- Corner post of the boarded upper rear panel of a rabbit hutch, at the corner away from the run.
- Datum: foot and outer edge. Rails and rafter have their shoulders 35 mm in, and are 20 mm thick.
- Foot rail: 35 mm high, centred at 17.5 mm, with a screw hole along its axis. Head rail: 35 mm high, centred at 377.5 mm, without one. A rafter enters above it. All have tenons 7.8 thick and 15 long, centred.
- Wall and gable boards, 7.5 mm thick and centred, reach 7.5 mm past the shoulder line.
- The roof's underside is 423 mm up at the outer edge and rises inwards at 21 degrees.
- Behind it stands a side wall's post, 20 mm thick, with pilot holes 115 and 330 mm up, 10 mm in.
- An animal may push the boards with 80 N, half of it on this post.
- Wet and dry seasons outdoors. 6,000 a year.

Three members and a wall of boards all enter one edge, so that edge is planned first. The post is cedar, 35 x 20 mm. A groove 8 x 8 mm runs its whole length for the boards, with 0.5 mm to spare at their ends.

The foot rail has a mortise 16 mm deep. Head rail and rafter lie so close that their mortises run together into one slot of that depth, open at the top, and the rafter can be lowered in. Behind it 19 mm of wood remains.

The top is cut at 21 degrees, from 423 mm at the outer edge to 436 mm at the inner, so the roof lies flat on it.

A countersunk hole through the outer edge pulls the foot rail tight. Two more through the face match the side post's pilots. The post is routed, drilled and dipped.

The model, in CadQuery:

```python
"""Rear post, lying along x with its foot at x = 0.

Its width and thickness are centred: the outer edge is at y = 17.5, the outer face at z = 10.
"""

from math import radians, tan
import cadquery as cq

LOW_H, EAVE_H = 372, 795
PITCH = 21
TAN = tan(radians(PITCH))
W, T = 35, 20
SLOT, MORTISE, GROOVE = 8, 16, 8  # width, and the two depths
TENON = MORTISE - 1
TRAY_SLOT = 40
OPENING_H = 285
SILL_V = TRAY_SLOT + W / 2
HEAD_V = SILL_V + W + OPENING_H
POST_H = EAVE_H - LOW_H + W / 2 * TAN
SCREW_D, CLEARANCE, SUNK = 3.5, 0.5, 0.5
UPPER_SCREWS = (115, 330)
INSET = (W - T) / 2  # from a post's middle to the middle of the wall behind it


def groove(start, end, depth=GROOVE):
    return (
        cq.Workplane("XZ", origin=((start + end) / 2, -W / 2, 0))
        .slot2D(end - start + SLOT, SLOT)
        .extrude(-depth)
    )


def mortise(x):
    return groove(x - W / 2, x + W / 2, MORTISE)


def screw_holes(body, plane, points, depth, d=SCREW_D):
    """Clearance and 90 degree seat for a countersunk wood screw."""
    return (
        body.copyWorkplane(plane)
        .pushPoints(points)
        .cskHole(d + CLEARANCE, 2 * (d + SUNK), 90, depth)
    )


# The stick, with its slanted crosscut at the top
post = (
    cq.Workplane("XY")
    .polyline([
        (0, -W / 2),
        (POST_H + W / 2 * TAN, -W / 2),
        (POST_H - W / 2 * TAN, W / 2),
        (0, W / 2),
    ])
    .close()
    .extrude(T / 2, both=True)
)

post = post.cut(mortise(W / 2))
post = screw_holes(post, cq.Workplane("ZX", origin=(0, W / 2, 0)), [(0, W / 2)], W - TENON)
post = post.cut(groove(HEAD_V + W / 2, POST_H + W, MORTISE))  # open mortise for the rafter
post = screw_holes(
    post, cq.Workplane("XY", origin=(0, 0, T / 2)), [(x, INSET) for x in UPPER_SCREWS], T
)
post = post.cut(mortise(HEAD_V))
post = post.cut(groove(0, POST_H))

result = post
```
